Where a drone's arm folds, its cable loom runs through the hollow hinge. Something must hold the loom still in the fixed half, so that folding bends it only beyond that point and never drags it through the frame.

Take the hinge's split face as datum. The fixed half has a 24 mm bore that ends at a shoulder 21 mm in; behind that the bore is 22 mm. Cuts for the hinge reach 9.3 mm in from the split, so stay deeper than that. The loom is round, braided and 12 mm thick. It is already in place when this part is fitted, and has a 30 × 10 mm plug on its free end.

It gets wet, and sees 0 to 40 °C. Six per aircraft, 1800 a year.

The loom is in place first, and its plug is far larger than the loom, so the part must open. I make it a rubber ring with a 1 mm slit from the outside into the hole: it is laid round the loom and pushed in to the shoulder.

EPDM stands water and weather, and a two-part mould gives the shape in one pressing. The outside is 24.6 mm for the 24 mm bore, more than a rubber moulding strays in size. That squeeze takes π × 0.6 = 1.9 mm off the circumference. The slit uses up 1 mm, and the rest presses the 12 mm hole onto the 12 mm loom. No clip or glue is needed, and the ring pulls out again with the arm off.

It is 10 mm long, from 21 to 11 mm behind the split, 1.7 clear of the hinge's cuts. A 1 mm bevel leads it into the bore.

The model, in FreeCAD:

```python
"""Cable bush. Slit, with a round hole that grips the braided loom"""

import math

import FreeCAD as App
import Part
from FreeCAD import Vector

LOOM_D = 12
CABLE_SEAT_D, CABLE_BUSH_X = 24, (-21, -11)
CABLE_BUSH_D, CABLE_BUSH_SLIT = CABLE_SEAT_D + 0.6, 1  # squeezed into the fixed half's bore by more than a rubber moulding strays

start, end = CABLE_BUSH_X
axis = Vector(1, 0, 0)
lead_in = Part.makeCone(CABLE_BUSH_D / 2 - 1, CABLE_BUSH_D / 2, 1, Vector(start, 0, 0), axis)
body = Part.makeCylinder(CABLE_BUSH_D / 2, end - start - 1, Vector(start + 1, 0, 0), axis)
bush = lead_in.fuse(body)

# Round hole and slit in one profile, the slit open towards -y
r, s = LOOM_D / 2, CABLE_BUSH_SLIT / 2
y = -math.sqrt(r**2 - s**2)
p1 = Vector(start, y, -s)
p2 = Vector(start, y, s)
p3 = Vector(start, -CABLE_BUSH_D, s)
p4 = Vector(start, -CABLE_BUSH_D, -s)
profile = Part.Wire([
    Part.Arc(p1, Vector(start, r, 0), p2).toShape(),
    Part.LineSegment(p2, p3).toShape(),
    Part.LineSegment(p3, p4).toShape(),
    Part.LineSegment(p4, p1).toShape(),
])
bush = bush.cut(Part.Face(profile).extrude(Vector(end - start, 0, 0)))

result = bush
Part.show(result)
```
